This is the last bone of a long prosthetic finger, three a hand and 450 a year. Datum: middle joint axis, x toward the fingertip, z toward the back of the finger. It hinges on a 2.45 mm axle about a 12 mm tube, which is 14.7 mm wide over its bearings. The tube's domed end reaches out to 8.6 mm from the axis where the two pass. On each side a 1 mm link with a 5 mm eye turns on a pin at (5.3, -2.8), held by a 2.5 mm spigot. The joint bends from 15° to 126°, and a rubber lip 3.6 mm wide under the tube must then find room. In front it carries a soft fingertip that can be pulled off for replacement and ends up to 41.5 mm from the axis. A knock puts 30 N on that end, up or down.

I need a fork at the back, a support for the soft tip in front and a short bridge between. Milled 7075 keeps the axle and pin holes true to each other and the cheeks thin.

The fork is 14.8 mm inside and 17.2 mm outside. Its crotch lies 9.1 mm from the axis, half a millimetre beyond the tube's sweep. Pockets on the palm side clear the link eyes and the rubber lip when the finger is folded.

The bridge tapers to 15.2 mm, and its upper edges are rounded to run into the fingertip. From there a tongue 7 mm wide and 3.4 mm thick reaches to x = 28. Notches 0.8 mm deep above and below, from x = 15 to 18, hold the tip without glue.

The notches leave 1.8 mm of thickness, which is the weakest place. There 30 N acts 26.5 mm away, so the stress is 795 / (7 × 1.8² / 6) = 210 MPa, less than half of what 7075-T6 bears.

The model, in CadQuery:

```python
"""Outer segment."""

import math
import cadquery as cq

FORK_GAP = 14.8
MIDDLE_D = 2.5
MIDDLE_LEAD_IN = 0.15
SPIGOT_D = 2.5
WIRE_ON_SEGMENT = (5.3, -2.8)
SEGMENT_WIDTH, ARM_R, ARM_LOBE_R, CROTCH, CROTCH_R, TIP_START = 17.2, 2.6, 2.2, 9.1, 2.1, 13.5
BRIDGE_TOP, BRIDGE_BOTTOM, BRIDGE_WIDTH, BRIDGE_ROUND, TAPER_START = 5.4, -3.6, 15.2, 4, 8
BRIDGE_FACET = [(8.4, 3.4), (11, BRIDGE_TOP)]
LIP_ROOM = (11.6, -0.3, 4.4, 1.1)  # end, roof, width and corner; beside it the bridge meets the tube at 130 degrees
CORE_WIDTH, CORE_TOP, CORE_BOTTOM, CORE_NOTCH, CORE_NOTCH_DEPTH = 7, 2, -1.4, (15, 18), 0.8
CORE_END = 28


def belt(circles):
    """The outline of a belt laid anticlockwise round circles (x, z, radius)."""
    normals = []
    for a, b in zip(circles, circles[1:] + circles[:1]):
        normals.append(math.atan2(b[1] - a[1], b[0] - a[0]) - math.acos((a[2] - b[2]) / math.dist(a[:2], b[:2])))
    outline = cq.Workplane("XZ")
    for k, (x, z, r) in enumerate(circles):
        sweep = (normals[k] - normals[k - 1]) % (2 * math.pi)
        angles = [normals[k - 1] + sweep * f for f in (0, 0.5, 1)]
        start, middle, end = [(x + r * math.cos(t), z + r * math.sin(t)) for t in angles]
        outline = outline.lineTo(*start) if k else outline.moveTo(*start)
        if r:
            outline = outline.threePointArc(middle, end)
    return outline.close()


def block(x0, x1, width, z0, z1):
    """A box centred across the segment."""
    return cq.Workplane("XY", origin=(x0, 0, z0)).box(x1 - x0, width, z1 - z0, centered=(False, True, False))


def tip_core():
    """The tongue that a fingertip is pushed onto; a square notch above and below holds the tip's barbs."""
    core = block(TIP_START - 1, CORE_END, CORE_WIDTH, CORE_BOTTOM, CORE_TOP).edges(">X and |Y").fillet(1.5)
    for z0, z1 in ((CORE_TOP - CORE_NOTCH_DEPTH, CORE_TOP), (CORE_BOTTOM, CORE_BOTTOM + CORE_NOTCH_DEPTH)):
        core = core.cut(block(*CORE_NOTCH, 2 * CORE_WIDTH, z0, z1))
    return core


def outer_segment():
    half, r, (room_end, room_roof, room_width, room_r) = SEGMENT_WIDTH / 2, BRIDGE_ROUND, LIP_ROOM
    arms = belt([(0, 0, ARM_R), (*WIRE_ON_SEGMENT, ARM_LOBE_R), (CROTCH, BRIDGE_BOTTOM, 0), (*BRIDGE_FACET[0], 0)]).extrude(half, both=True)
    bridge = (
        cq.Workplane("XZ")
        .polyline([(BRIDGE_FACET[0][0], BRIDGE_BOTTOM), (TIP_START, BRIDGE_BOTTOM), (TIP_START, BRIDGE_TOP), *BRIDGE_FACET[::-1]])
        .close()
        .extrude(half, both=True)
    )
    segment = arms.union(bridge)

    # The sides taper to the fingertip, and their upper edges are rounded like its back
    for side in (-1, 1):
        along = cq.Vector(TIP_START - TAPER_START, side * (BRIDGE_WIDTH - SEGMENT_WIDTH) / 2, 0)
        plane = cq.Plane(origin=(TAPER_START, side * half, 0), xDir=(-along.y, along.x, 0), normal=along.toTuple())
        segment = segment.cut(
            cq.Workplane(plane)
            .moveTo(0, -10)
            .lineTo(side * 5, -10)
            .lineTo(side * 5, 10)
            .lineTo(-side * 5, 10)
            .lineTo(-side * 5, BRIDGE_TOP)
            .lineTo(-side * r, BRIDGE_TOP)
            .tangentArcPoint((0, BRIDGE_TOP - r), relative=False)
            .close()
            .extrude(10, both=True)
        )
    segment = segment.cut(block(-10, CROTCH, FORK_GAP, -10, 10).edges("|Z").fillet(CROTCH_R))

    # Room on the palm side for the sleeve's lip, and in the fork's corners for the wires' eyes
    for end, width in ((room_end, room_width), (CROTCH, FORK_GAP)):
        segment = segment.cut(block(0, end, width, -10, room_roof).edges("|Z").fillet(room_r))
    segment = segment.union(tip_core())

    for plane, y in (("XZ", -half), ("ZX", half)):
        segment = (
            segment.copyWorkplane(cq.Workplane(plane, origin=(0, y, 0)))
            .pushPoints([(0, 0)])
            .cskHole(MIDDLE_D, MIDDLE_D + 2 * MIDDLE_LEAD_IN, 90, depth=half)
        )
    return segment.cut(cq.Workplane("XZ").center(*WIRE_ON_SEGMENT).circle(SPIGOT_D / 2).extrude(half, both=True))


result = outer_segment()
```
